A stabilised camera ball, 124 mm across, tilts between two arms. This part closes one flat side of the ball and carries the undriven pivot. Distances are from the ball's centre along the tilt axis.
- The arm's face is at 37.9 mm and must not be touched.
- Pivot shaft: flange 36 mm across and 3 mm thick, its inner face at 33.9 mm, held by three M3 screws on a 28 mm circle. Wires pass through its 13 mm bore.
- A 3 mm pin in the arm, 38 mm straight below the axis, reaches in to 34.9 mm. It must stop the ball about 2° outside a tilt range of 120°, from 30° above level to straight down.
- The rear shell, 60 mm in inside radius, is glued round the rear half. A gasket 2.5 mm thick is squeezed to 2 mm between the front half and the front shell.
- A hard landing puts up to 480 N across the pivot.
- 1,000 a year.

The part has to seat a shaft, stop the tilt and seal the ball. Moulding does all three in one piece, and PC-ABS takes glue well.

It is a disc 2.5 mm thick with its outer face at 37 mm, 0.9 mm clear of the arm. A boss in the middle has a pocket 3.1 mm deep that takes the flange below the surface. The pocket leaves 0.15 mm round the flange: the screws take normal loads, and in a hard landing the wall backs them up, at about 4.4 MPa if it takes the whole 480 N. Three 4 mm holes take threaded inserts, and a 13 mm hole passes the wires. Under a dry flange rain would creep to these holes and into the ball, so the flange and the screws' heads are bedded in neutral-cure silicone of the alkoxy kind, which does PC-ABS no harm. The screws press it out to a film, and what comes out round the flange is wiped off flush, clear of the arm.

A curved groove, 3.6 mm wide and 2.8 mm deep, gives the pin its 120° and about 2.5° more at each end. A ridge behind keeps 1.8 mm of material under it. The rim follows a sphere of 59.9 mm radius at the rear, for glue, and 58 mm at the front, for the gasket.

CAD program (CadQuery, mm):

```python
"""Ball idle side. The origin is the ball's centre: this side lies toward -x, the camera looks toward +z, and y is up when it looks level."""

import math
import cadquery as cq

BOND = 0.1
DRAFT = 1
FINE_DRAFT = 0.6
BALL_R = 62
BALL_WALL = 2
BAND = 37
YOKE_GAP = 0.9
ARM_X = BAND + YOKE_GAP
SHELL_GAP = 2
SHELL_SIDE = 2.5
FLANGE_D = 36
FLANGE_PCD = 28
SHAFT_BORE = 13
BEARING_Z = 4
TILT_AT = ARM_X - BEARING_Z
TILT_RANGE = (-30, 90)
OVERRUN = 2
STOP_PIN_R = 38
SIDE_FLAT = 48


def sin(angle):
    return math.sin(math.radians(angle))


def cos(angle):
    return math.cos(math.radians(angle))


def tan(angle):
    return math.tan(math.radians(angle))


def block(x0, x1, y0, y1, z0, z1):
    return cq.Workplane("XY", origin=(x0, y0, z0)).box(x1 - x0, y1 - y0, z1 - z0, centered=False)


def peg(d, x0, x1, angle=DRAFT):
    """A round about x with draft: d at x0, and slimmer toward x1."""
    end_r = d / 2 - abs(x1 - x0) * tan(angle)
    return (
        cq.Workplane("XY")
        .polyline([(x0, 0), (x0, d / 2), (x1, end_r), (x1, 0)])
        .close()
        .revolve(360, (0, 0, 0), (1, 0, 0))
    )


def ball(radius):
    return cq.Workplane("YZ").sphere(radius)


def stop_track(width, depth):
    """The arc of the tilt's stop pin, as a round-ended slot from the outer face inward."""
    start = 180 - TILT_RANGE[1] - OVERRUN
    end = 180 - TILT_RANGE[0] + OVERRUN
    middle = (start + end) / 2
    r, outer, inner = width / 2, STOP_PIN_R + width / 2, STOP_PIN_R - width / 2

    def at(radius, angle, along=0):
        return (radius * cos(angle) - along * sin(angle), radius * sin(angle) + along * cos(angle))

    return (
        cq.Workplane("YZ", origin=(-BAND, 0, 0))
        .moveTo(*at(outer, start))
        .threePointArc(at(outer, middle), at(outer, end))
        .threePointArc(at(STOP_PIN_R, end, r), at(inner, end))
        .threePointArc(at(inner, middle), at(inner, start))
        .threePointArc(at(STOP_PIN_R, start, -r), at(outer, start))
        .close()
        .extrude(depth)
    )


faces = (-BAND, -BAND + SHELL_SIDE)

disc = ball(BALL_R - BALL_WALL - SHELL_GAP).intersect(block(*faces, -70, 70, -SIDE_FLAT, 70))
lower = ball(BALL_R - BALL_WALL - BOND).intersect(block(*faces, -70, 70, -SIDE_FLAT, -SHELL_GAP))
disc = (
    disc.union(lower)
    .union(peg(FLANGE_D + 5, -TILT_AT - 3, -TILT_AT + 3.1))
    .union(stop_track(7.2, 4.6))
)

# The seat of a trunnion's flange, and the groove whose ends stop the tilt.
disc = disc.cut(peg(FLANGE_D + 0.3, -TILT_AT, -TILT_AT - 10, angle=-FINE_DRAFT)).cut(stop_track(3.6, 2.8))

# right through: flange and screws' heads are bedded in silicone
seat = cq.Workplane("YZ", origin=(-TILT_AT - 1, 0, 0))
disc = disc.cut(seat.polarArray(FLANGE_PCD / 2, 0, 360, 3).circle(2).extrude(5))

# the wires come in through the idle trunnion; the other side is shut
disc = disc.cut(seat.circle(SHAFT_BORE / 2).extrude(5))

result = disc
```
